Where the lead leaves a model-car servo, something must close the hole, take the pull and spare the wires from bending sharply. The datum is the inner face of the case wall, with x outward along the lead.

- Lead: flat, three PVC wires side by side, 3.3 × 1.1 mm.
- Wall: 1.15 mm thick, with a notch 6 × 2.6 mm that is split between two case parts and closes round the grommet.
- Inside room: 7.8 wide, 1.95 deep up to the circuit board's edge, 2.4 below the lead's centre.
- The servo is tipped into a tight bay, lead end first, so whatever stands outside must be low, and stiff parts may reach only 0.9 mm beyond the wall.
- A tug of 20 N must not reach the solder joints.
- Dust, and an occasional drop. 100,000 a year.

Moulding soft TPU straight onto the lead bonds it to the PVC, so it needs no clamp or knot. The bond runs 5.75 mm along a perimeter of 7.9 mm, about 45 mm²; 20 N then shears it at 0.44 MPa.

The neck is 2.9 mm high in a 2.6 mm notch, and the squeeze shuts out dust. Two flanges 7.6 mm wide hold the wall between them. The inner one, 4.6 mm high and 1.2 thick, takes the tug over about 19 mm², or 1 MPa. The outer one is lower, at 3.8 mm, and only 0.8 mm thick, so it stays within the 0.9 mm.

Beyond it a sleeve 2.6 mm long tapers toward the lead and spreads the bend. It is soft enough to give way as the servo is tipped in.

The part in CadQuery (millimetres):

```python
"""Grommet."""

import math
import cadquery as cq

LENGTH = 40.2
WIDTH = 20.4
BOTTOM_STEP = 0.1
BAY_L = 37.7
WIRE_D = 1.1
NECK_W, NECK_H, NECK_SQUEEZE = 6, 2.6, 0.3
FLANGE_W = 7.6
INNER_FLANGE_H, INNER_FLANGE_T, OUTER_FLANGE_H, OUTER_FLANGE_T = 4.6, 1.2, 3.8, 0.8
SLEEVE_L, SLEEVE_W, SLEEVE_H = 2.6, 5, 2.3
GROMMET_GAP = LENGTH / 2 - BOTTOM_STEP - BAY_L / 2  # between the flanges: the wall at the seam


def rounded_rect(width, height, radius):
    return cq.Sketch().rect(width, height).vertices().fillet(radius)


# Origin on the wall's inner face, the lead along x
grommet = (
    cq.Workplane("YZ")
    .placeSketch(rounded_rect(NECK_W - 0.05, NECK_H + NECK_SQUEEZE, 0.3))
    .extrude(GROMMET_GAP)
)
for x, height, thickness in ((-INNER_FLANGE_T, INNER_FLANGE_H, INNER_FLANGE_T), (GROMMET_GAP, OUTER_FLANGE_H, OUTER_FLANGE_T)):
    flange = (
        cq.Workplane("YZ", origin=(x, 0, 0))
        .placeSketch(rounded_rect(FLANGE_W, height, 0.8))
        .extrude(thickness)
    )
    grommet = grommet.union(flange)

sleeve = (
    cq.Workplane("YZ", origin=(GROMMET_GAP + OUTER_FLANGE_T, 0, 0))
    .placeSketch(rounded_rect(SLEEVE_W + 0.6, SLEEVE_H + 0.6, 1.3))
    .extrude(SLEEVE_L, taper=math.degrees(math.atan(0.3 / SLEEVE_L)))
)
wires = cq.Workplane("YZ").slot2D(3 * WIRE_D, WIRE_D).extrude(WIDTH, both=True)

result = grommet.union(sleeve).cut(wires)
```
